We need a base for the vehicle's main switchgear, wired on the bench and lowered in complete. Datum: its centre, x towards the cable wall, y forward.

It rests on two steel bars, 380 mm long and 20 mm high, at y = ±235, with M8 threads at x = ±170. Cables pass the wall at x = 240, with the mains at y = -190, drive feeds at 120 and converter leads at 250. A service door is at the -y end, about x = -80.

Each unit has two M6 feet along x. Pitch, then footprint in mm: isolator 84 (100 x 70), main fuse 110 (126 x 40), two contactors 84 (100 x 64), converter fuse 80 (96 x 30), 840 W converter, cooled through its base, 170 (186 x 120), distribution block 110 (126 x 200). Together 6 kg. The underside can't be reached. Ten a year.

The converter sheds heat through its foot, so the plate is aluminium 6061-T6, laser-cut and then drilled and tapped. It is 380 x 520 x 10 mm. Nuts can't be reached underneath, and 10 mm gives each M6 screw a full thread in the plate itself. Four 9 mm holes take the M8 screws.

The layout follows the current. The isolator stands at x = -90, y = -190, where a hand through the door finds it. The main fuse is beside it at x = 80, next to the mains hole. The two contactors form the next row, at y = -55. The distribution block sits at 100, 108, close to the hole for the drive feeds. The converter and its fuse take the other side, with 14 mm between converter and block.

The corners are rounded to 8 mm.

The model, in build123d:

```python
"""Power plate."""

from build123d import *

RAIL_L = 380
RAIL_HOLE = 170
PLATE_T = 10
POWER_PLATE_L = 520
POWER_ITEMS = {"Isolator": (-90, -190, 84), "Main fuse": (80, -190, 110), "Contactor": (-90, -55, 84), "Converter fuse": (-90, 28, 80),
               "Converter": (-70, 140, 170), "Distribution block": (100, 108, 110)}  # x, y, across the feet
CONTACTOR_PITCH = 130
CLEAR = {3: 3.4, 4: 4.5, 5: 5.5, 6: 6.6, 8: 9, 10: 11, 12: 13.5, 16: 17.5}
DOWN = (Align.CENTER, Align.CENTER, Align.MAX)


def four(x, y):
    return [(-x, -y), (x, -y), (x, y), (-x, y)]


def around(centres, offsets):
    return [(x + dx, y + dy) for x, y in centres for dx, dy in offsets]


def both(values):
    return [-v for v in reversed(values)] + list(values)


def outline(points):
    """A polygon of (x, y) or (x, y, corner radius)."""
    if sum(a[0] * b[1] - a[1] * b[0] for a, b in zip(points, points[1:] + points[:1])) < 0:
        points = points[::-1]
    with BuildSketch() as sketch:
        Polygon(*[p[:2] for p in points], align=None)
        for x, y, radius in (p for p in points if len(p) > 2):
            fillet(sketch.vertices().sort_by_distance((x, y, 0))[0], radius)
    return sketch.sketch


def top(z):
    return Plane.XY.offset(z)


def holes(plane, points, d, depth, lead_in=0):
    with Locations(*[plane.location * Pos(*p) for p in points]):
        Cylinder(d / 2, depth, align=DOWN, mode=Mode.SUBTRACT)
        if lead_in:
            Cone(d / 2, d / 2 + lead_in, lead_in, align=DOWN, mode=Mode.SUBTRACT)


def block(size, at=(0, 0, 0), radius=0, mode=Mode.ADD):
    """A box that stands on the point at, with rounded upright edges."""
    extrude(Pos(*at) * outline([(x, y, radius) if radius else (x, y) for x, y in four(size[0] / 2, size[1] / 2)]), size[2], mode=mode)


def power_places(name):
    x, y, _ = POWER_ITEMS[name]
    return [(x, y), (x + CONTACTOR_PITCH, y)] if name == "Contactor" else [(x, y)]


def feet(name):
    return [(x, 0) for x in both([POWER_ITEMS[name][2] / 2])]


def rail_screws(length):
    return four(RAIL_HOLE, length / 2 - 25)


POWER_PLATE_TAPS = {6: [p for name in POWER_ITEMS for p in around(power_places(name), feet(name))]}
length = POWER_PLATE_L
taps = POWER_PLATE_TAPS

with BuildPart() as plate:
    block((RAIL_L, length, PLATE_T), radius=8)
    holes(top(PLATE_T), rail_screws(length), CLEAR[8], PLATE_T)
    for size, points in taps.items():
        holes(top(PLATE_T), points, size, PLATE_T)

result = plate.part
```
